- Ties the rear ends of a drone's two side beams together and carries the socket into which the battery drops.
- Datum: centre line, on the beams' flat rear face, at the height of the socket's seat.
- Beams: 3 mm aluminium with an 84 mm gap between them; 4.5 mm holes at x = ±50, 10 and 21 mm below the seat. Screw heads, 5.5 mm across and 2.4 mm high, stand on the rear face at x = ±52, 31 mm below the seat.
- Socket: centred 15 mm behind the face. Its two fixing points are at x = ±35. Two 13 mm contact housings at x = ±14 reach 8 mm below the seat, and a 4 mm data lead leaves at x = 0. It must float 1.5 mm each way.
- A cover leaves room for x = ±59 and 55 mm rearward.
- Load: 133 N upward when the aircraft bounces.
- Spray and daily hosing; 4,000 a year.

One face has to lie on the beams and another, square to it, has to carry the socket: that is an angle. I saw 114 mm from a 28 x 28 x 3 mm angle in 6061-T6, mill 1 mm off the lower edge of its upright leg, then drill, tap and anodise it. Nothing needs bending or welding.

Four 4.5 mm holes in the upright leg take the screws to the beams. This leg is 27 mm high. With the angle's full 28 mm it would end only 0.25 mm above the screw heads at x = ±52, and the play in the holes of tie and beams can let it down by 0.5 mm, onto them. At 27 mm the gap is 1.25 mm, of which that play leaves 0.75 mm. In the level leg, 16 mm holes give the 13 mm contact housings their 1.5 mm of float all round, and a 7 mm hole does the same for the data lead. The socket's screws go into M4 threads through the full 3 mm.

The 28 mm leg leaves 5 mm of metal behind the large holes and 4 mm between them and the upright leg. A pull of 133 N acts 12 mm from the corner. If only 60 mm of the length works, the stress is 133 x 12 / 90 = 18 MPa, far below the 240 MPa yield.

CAD program (FreeCAD, mm):

```python
"""Tail tie. The brief's datum lies at x = 0, y = -227, z = 312; -y is rearward and +z up."""

import FreeCAD as App
import Part
from FreeCAD import Vector

CLEAR = {2: 2.4, 2.5: 2.9, 3: 3.4, 4: 4.5}  # clearance holes by thread
PLATE_T = 3
TAIL_Y = -224
TIE, TIE_TOP, TIE_SCREWS = (28, 114), 312, [(x, z) for x in (-50, 50) for z in (291, 302)]
TIE_UPRIGHT = 27  # milled down from 28, to clear the screw heads below it
PLUG_Y = -242
PLUG_PINS = 14
PLUG_SCREW = (35, 41)


def pair(spot):
    return [spot, (-spot[0], spot[1])]


TAIL_BACK = TAIL_Y - PLATE_T
TIE_WAYS = [(16, pair((PLUG_PINS, PLUG_Y))), (7, [(0, PLUG_Y)])]  # main leads and data lead


def tie_section():
    x, y, z, leg = -TIE[1] / 2, TAIL_BACK, TIE_TOP, TIE[0]
    corners = [(y, z), (y - leg, z), (y - leg, z - PLATE_T), (y - PLATE_T, z - PLATE_T), (y - PLATE_T, z - TIE_UPRIGHT), (y, z - TIE_UPRIGHT)]
    return Part.Face(Part.makePolygon([Vector(x, *c) for c in corners + corners[:1]]))


tie = tie_section().extrude(Vector(TIE[1], 0, 0))
holes = [Part.makeCylinder(CLEAR[4] / 2, PLATE_T, Vector(x, TAIL_BACK, z), Vector(0, -1, 0)) for x, z in TIE_SCREWS]
for d, spots in TIE_WAYS:
    holes += [Part.makeCylinder(d / 2, PLATE_T, Vector(x, y, TIE_TOP - PLATE_T)) for x, y in spots]
for x, y in pair((PLUG_SCREW[0], PLUG_Y)):
    holes.append(Part.makeCylinder(4 / 2, PLATE_T, Vector(x, y, TIE_TOP - PLATE_T)))  # M4

result = tie.cut(holes)
Part.show(result)
```
